This part carries a robot's wrist camera beside its tool flange. Datum: x outward from the tool axis, y across, z up from the flange's face.

It bolts to a flat at x 39.5, 31.4 wide, z 18.8 to 49.2, with M3 threads at (y, z) = (±9, 44) and (−9, 29). Wires leave the flat through a sealed 9 mm hole at (6.5, 32). Above and below the flat the body bulges to x 42.5.

The camera hangs from z 19, its lens axis at x 75, by M3 screws at (x, y) = (66, ±9) and (84, 0). Four M3 lamp posts hang at (57.5, ±11) and (92.5, ±11). Cover screws rise at (58.5, 0) and (91.5, 0).

The cover's foam gasket lies at z 14. Where this part passes through the cover's wall, it must back the gasket, which lies between x 45.3 and 50. Everything carried weighs 0.2 kg, at up to 2 g. 1,000 a year, IP54.

All the surfaces that matter run straight across the part, so one extruded 6063-T6 profile, sawn into 30 mm lengths, gives them without milling. Only holes remain to be drilled, from two sides.

The upright leg is 14.5 mm thick and brings the wires out past the cover's wall. Its screw heads are sunk 9.5 mm, leaving 5 mm under each, so short M3 × 10 screws do.

The shelf is 4 mm thick, enough for the lamp posts' threads. The load is 0.2 × 2 × 9.81 = 4 N, some 17 mm from the row of holes: 68 / 55 = 1.2 MPa, so strength is no issue.

A sill reaches down 5 mm to the gasket, from x 44.5 to 50. It backs the foam over the whole 30 mm and stays 2 mm clear of the bulging body.

CAD program (CadQuery, mm):

```python
"""Camera bracket. Here z = 0 lies 113 mm above the flange's face: z is the brief's less 113."""

import cadquery as cq

CLEAR = {2: 2.4, 3: 3.4, 4: 4.5, 5: 5.5, 6: 6.6, 10: 11}
CAMERA_X = 75
CAMERA_SEAM = -99
NECK_X = 39.5
NECK_W = 30
NECK_T = 14.5
NECK_TOP = -64
SHELF_Z = -94
SHELF_T = 4
LAMP_POSTS = [(CAMERA_X + x, y) for x in (-17.5, 17.5) for y in (-11, 11)]
CAMERA_SCREWS = [(CAMERA_X - 9, -9), (CAMERA_X - 9, 9), (CAMERA_X + 9, 0)]
HOOD_SCREWS = [(CAMERA_X - 16.5, 0), (CAMERA_X + 16.5, 0)]
NECK_SCREWS = [(-9, -69), (9, -69), (-9, -84)]
NECK_SILL = (44.5, 50)
NECK_WAY, NECK_WAY_D = (6.5, -81), 9


def camera_bracket_outline():
    end = CAMERA_X + 23
    sill = [(NECK_SILL[0], SHELF_Z), (NECK_SILL[0], CAMERA_SEAM), (NECK_SILL[1], CAMERA_SEAM), (NECK_SILL[1], SHELF_Z)]  # backs the gasket where this part passes through the cover's wall
    return [(NECK_X, SHELF_Z), *sill, (end, SHELF_Z), (end, SHELF_Z + SHELF_T), (NECK_X + NECK_T, SHELF_Z + SHELF_T), (NECK_X + NECK_T, NECK_TOP), (NECK_X, NECK_TOP)]


NECK_SEAT = NECK_X + 5

result = (
    cq.Workplane("XZ")
    .polyline(camera_bracket_outline())
    .close()
    .extrude(NECK_W / 2, both=True)
    .copyWorkplane(cq.Workplane("YZ", origin=(NECK_X + NECK_T, 0, 0)))
    .pushPoints(NECK_SCREWS)
    .cboreHole(CLEAR[3], 6, NECK_X + NECK_T - NECK_SEAT, NECK_T)
    .pushPoints([NECK_WAY])
    .hole(NECK_WAY_D, NECK_T)
    .copyWorkplane(cq.Workplane("XY", origin=(0, 0, SHELF_Z + SHELF_T)))
    .pushPoints(LAMP_POSTS)
    .hole(3, SHELF_T)
    .pushPoints(CAMERA_SCREWS + HOOD_SCREWS)
    .hole(CLEAR[3], SHELF_T)
)
```
